- Holds a stepper motor in line with a pulley shaft, with room for the coupling between them.
- Datum: the end block's face, on the shaft's axis.
- The end block has a 22.5 mm recess round the axis, free to 3 mm deep, and M4 threads on 43 x 22 mm.
- The 8 mm pulley shaft ends 26.5 mm from the datum.
- Motor: NEMA 23, 57 mm square, pilot 38.1 mm and 1.6 mm high, four screws on 47.14 mm, shaft 21 mm long, mass 1.1 kg.
- Coupling: 25 mm across, 30 mm long. Its set screws must be reached from the side.
- Torque up to 2 N m. One of the two motors stands out sideways from a moving axis.
- 200 a year.

Length comes first. At 53 mm the motor's shaft ends at 32 mm, 5.5 mm from the pulley shaft, and the coupling sits over both.

Alignment comes from two round fits: a 22.45 mm spigot, 1.5 mm high, in the end block's recess, and a 38.2 mm seat, 3 mm deep, for the motor's pilot. A 28 mm way below the seat lets the coupling through.

Between the flanges the waist is only 35 mm wide, so the M4 heads have room beside it. Holes of 7.5 mm in the motor's flange let the key reach them. A 30 x 40 mm window right through the waist opens the coupling to a key from both sides.

Two walls 8 mm thick remain. The overhung motor puts 11 N x 94 mm = 1.0 N m on them, under 2 MPa. It is milled from 6061-T6 in one piece and anodised black.

The model, in OpenSCAD:

```openscad
// Motor housing.

$fn = 96;
eps = 0.01;

CLEARANCE = 4.5;  // M4
LEAD_IN = 0.3;

MOTOR_S = 57;
MOTOR_SCREWS = 23.57;
MOTOR_PILOT = 38.1;
BLOCK_H = 46;
RECESS_D = 22.5;
SEAT_CHAMFER = 0.5;
HOUSING_L = 53;
HOUSING_FOOT = 6;
HOUSING_HEAD = 7;
HOUSING_WAIST = 35;
HOUSING_WINDOW = 30;
HOUSING_R = 5.5;
SPIGOT_D = RECESS_D - 0.05;
SPIGOT_H = 1.5;
COUPLING_WAY = 28;
HOUSING_PILOT = MOTOR_PILOT + 0.1;
HOUSING_PILOT_DEPTH = 3;
FLANGE_SCREWS = [21.5, 11];

between = [HOUSING_FOOT, HOUSING_L - HOUSING_HEAD];

module block(x, y, zs) {
    translate([-x / 2, -y / 2, zs[0]])
        cube([x, y, zs[1] - zs[0]]);
}

module rod(d, zs) {
    translate([0, 0, zs[0]])
        cylinder(d = d, h = zs[1] - zs[0]);
}

// A through hole at each corner of a rectangle, given its half sides.
module drill(d, half, zs) {
    for (x = [-half[0], half[0]], y = [-half[1], half[1]])
        translate([x, y, 0])
            rod(d, [zs[0] - eps, zs[1] + eps]);
}

// A seat with its lead-in, sunk from z = 0.
module bore(d, depth) {
    rotate_extrude()
        polygon([
            [0, eps],
            [d / 2 + SEAT_CHAMFER + eps, eps],
            [d / 2, -SEAT_CHAMFER],
            [d / 2, -depth],
            [0, -depth]
        ]);
}

module window() {
    translate([-HOUSING_WINDOW / 2, between[0]])
        offset(r = HOUSING_R) offset(delta = -HOUSING_R)
            square([HOUSING_WINDOW, between[1] - between[0]]);
}

module waist() {
    rotate([90, 0, 90])
        linear_extrude(HOUSING_WAIST, center = true)
            difference() {
                translate([-BLOCK_H / 2, between[0] - 1])
                    square([BLOCK_H, between[1] - between[0] + 2]);
                window();
            }
}

module spigot() {
    rotate_extrude()
        polygon([
            [0, 1],
            [SPIGOT_D / 2, 1],
            [SPIGOT_D / 2, LEAD_IN - SPIGOT_H],
            [SPIGOT_D / 2 - LEAD_IN, -SPIGOT_H],
            [0, -SPIGOT_H]
        ]);
}

module motor_housing() {
    difference() {
        union() {
            block(MOTOR_S, BLOCK_H, [0, HOUSING_FOOT]);
            waist();
            block(MOTOR_S, MOTOR_S, [between[1], HOUSING_L]);
            spigot();
        }

        translate([0, 0, HOUSING_L])
            bore(HOUSING_PILOT, HOUSING_PILOT_DEPTH);  // NEMA 23 pilot
        rod(COUPLING_WAY, [between[1] - HOUSING_R, HOUSING_L + eps]);

        // block screws
        drill(CLEARANCE, FLANGE_SCREWS, [0, HOUSING_FOOT]);
        // shaft passage
        rod(14, [-SPIGOT_H - eps, HOUSING_FOOT + eps]);
        // driver access
        drill(7.5, FLANGE_SCREWS, [between[1], HOUSING_L]);
        // motor screws, M5
        drill(5, [MOTOR_SCREWS, MOTOR_SCREWS], [between[1], HOUSING_L]);
    }
}

motor_housing();
```
